In a mower's dry electronics room, a 290 g battery pack is pushed in from below and must be held down from above when the machine is knocked or turned over, which at 20 g means 57 N. Measured from the middle of the pack's underside, the pack is 56 long, 70 wide and 36 high, and its two upper cells, 9.6 in radius with their sleeve, lie 9.2 to each side of the middle; two bosses with 3.1 mm screw holes stand at 45 to each side across the pack, with their tops at height 16. A foam pad 18 x 30 x 3 goes on top of the pack and should be squeezed to 2, a circuit board hangs at height 47, and 20,000 are needed a year.

The pack comes and goes from below, so this piece can stay screwed in place. It is a bridge moulded in PBT-GF30, with a wall of 2.5 mm.

Its underside lies at height 38, 2 mm over the pack, which sets the squeeze of the foam. The top is 34 mm wide. Taken as a simple beam over 71 mm, 57 N in the middle gives 57 × 71 / 4 / 35.6 = 28 MPa, low for this material.

Two ribs run along the upper cells, 15.6 mm from the middle, and reach 1.3 mm below the pack's top. They keep the cells from shifting sideways. Ribs only just longer than the pack would stop about 0.2 mm short of the legs, and the steel that would have to fill so thin a slit would soon break, so these run into the legs.

The legs stand 0.4 to 0.8 mm clear of the pack and end in feet on the bosses. The bridge's two open ends lean 4°, because the mould's halves shut on each other there.

CAD program (build123d, mm):

```python
"""Battery strap. The middle of the pack's underside lies at (-49, 0, 57.5); x runs along the pack, y across it and z up."""

import math
from build123d import *

SHELL = 3.5  # hood, floor and lid
THIN = 2.5  # small mouldings
DRAFT, SHUT_DRAFT = 1, 4  # the second for edges along which a mould's halves shut on each other
LARGE = (3.9, 3.1, 4.4, 8.5)
FLOOR_Z = 54
FLOOR_TOP = FLOOR_Z + SHELL
BATTERY = (-49, 56, 36)
CELL_LONG = 70
STRAP_SCREWS, STRAP_FOOT, STRAP_HALF = [(BATTERY[0], 45)], 73.5, 17
BATTERY_GAP = 2
X, Y, Z = Vector(1, 0, 0), Vector(0, 1, 0), Vector(0, 0, 1)
CUT = Mode.SUBTRACT


def slope(degrees):
    return math.tan(math.radians(degrees))


def both(places):
    """Each place and its mirror image across the middle of the mower."""
    return [(x, side * y) for x, y in places for side in (1, -1)]


def cone(x, y, z0, z1, d, draft=DRAFT):
    """A round boss or pin that is d across at z1 and grows toward z0."""
    wide = d + 2 * abs(z1 - z0) * slope(draft)
    place = Plane((x, y, z0), x_dir=X, z_dir=Z * (z1 - z0))
    return Solid.make_cone(wide / 2, d / 2, abs(z1 - z0), place) if draft else Solid.make_cylinder(d / 2, abs(z1 - z0), place)


def outline(corners, z=0, inset=0):
    """A closed outline through corners (x, y, radius), listed anticlockwise, moved inward by inset."""
    arcs = []
    for a, b, c in zip(corners[-1:] + corners[:-1], corners, corners[1:] + corners[:1]):
        u, v = Vector(b[0] - a[0], b[1] - a[1]).normalized(), Vector(c[0] - b[0], c[1] - b[1]).normalized()
        bend, m, n = math.copysign(1, u.cross(v).Z), Z.cross(u), Z.cross(v)
        mitre = (m + n) / (1 + m.dot(n))
        radius = max(b[2] - bend * inset, 0.3)
        centre = Vector(b[0], b[1], z) + mitre * (inset + bend * radius)
        arcs.append([centre - way * (bend * radius) for way in (m, mitre.normalized(), n)])
    edges = []
    for arc, following in zip(arcs, arcs[1:] + arcs[:1]):
        edges += [Edge.make_three_point_arc(*arc), Edge.make_line(arc[2], following[0])]
    return Wire(edges)


def oblong(x0, x1, half, radius, y=0):
    return [(x0, y - half, radius), (x1, y - half, radius), (x1, y + half, radius), (x0, y + half, radius)]


def prism(corners, z0, z1, inset=0, draft=DRAFT):
    """A drafted block on an outline: inset at z0, and narrower toward z1."""
    if not draft:
        return Solid.extrude(Face(outline(corners, z0, inset)), Z * (z1 - z0))
    return Solid.make_loft([outline(corners, z0, inset), outline(corners, z1, inset + abs(z1 - z0) * slope(draft))], ruled=True)


def rib(a, b, z0, z1, thick, draft=0.7):
    """A rib from a to b in plan, thick at its free edge z1 and thicker at its root z0."""
    way = Vector(b[0] - a[0], b[1] - a[1]).normalized()

    def section(z, grown):
        ends = [(Vector(*a, z) - way * grown, 1), (Vector(*b, z) + way * grown, -1)]
        return Wire.make_polygon([p + Z.cross(way) * (turn * side * (thick / 2 + grown)) for p, turn in ends for side in (1, -1)])

    return Solid.make_loft([section(z0, abs(z1 - z0) * slope(draft)), section(z1, 0)], ruled=True)


def across(points, y0, y1):
    """A side profile of (x, z) points, drawn from y0 to y1."""
    return Solid.extrude(Face(Wire.make_polygon([(x, y0, z) for x, z in points])), Y * (y1 - y0))


def clearance(x, y, z0, z1, screw):
    return cone(x, y, z0, z1, screw[2], 0)


def strap_arch():
    x, _, high = BATTERY
    return prism(oblong(x - 30, x + 30, CELL_LONG / 2 + 0.8, 1), STRAP_FOOT - 1, FLOOR_TOP + high + BATTERY_GAP)


def strap_span():
    """What lies between the strap's two ends, which lean for the mould."""
    x, high = BATTERY[0], 27
    return across([(x + side * (STRAP_HALF + less * slope(SHUT_DRAFT)), STRAP_FOOT - 1 + high - less) for side, less in ((-1, high), (1, high), (1, 0), (-1, 0))], -60, 60)


x, length, high = BATTERY
top, half = FLOOR_TOP + high + BATTERY_GAP, CELL_LONG / 2 + 0.2
with BuildPart() as strap:
    add([prism(oblong(x - 30, x + 30, half + THIN + 0.6, 1), STRAP_FOOT, top + THIN) & strap_span(), prism(oblong(x - 8, x + 8, STRAP_SCREWS[0][1] + 6, 4), STRAP_FOOT, STRAP_FOOT + THIN)])
    add(strap_arch(), mode=CUT)
    add([clearance(x, y, STRAP_FOOT - 1, STRAP_FOOT + 4, LARGE) for x, y in both(STRAP_SCREWS)], mode=CUT)
    for side in (1, -1):  # ribs that cradle the upper cells; they run into the legs
        add(rib((x + side * 15.6, -half - 1), (x + side * 15.6, half + 1), top + 1, top - BATTERY_GAP - 1.3, 1.6))

result = strap.part
```
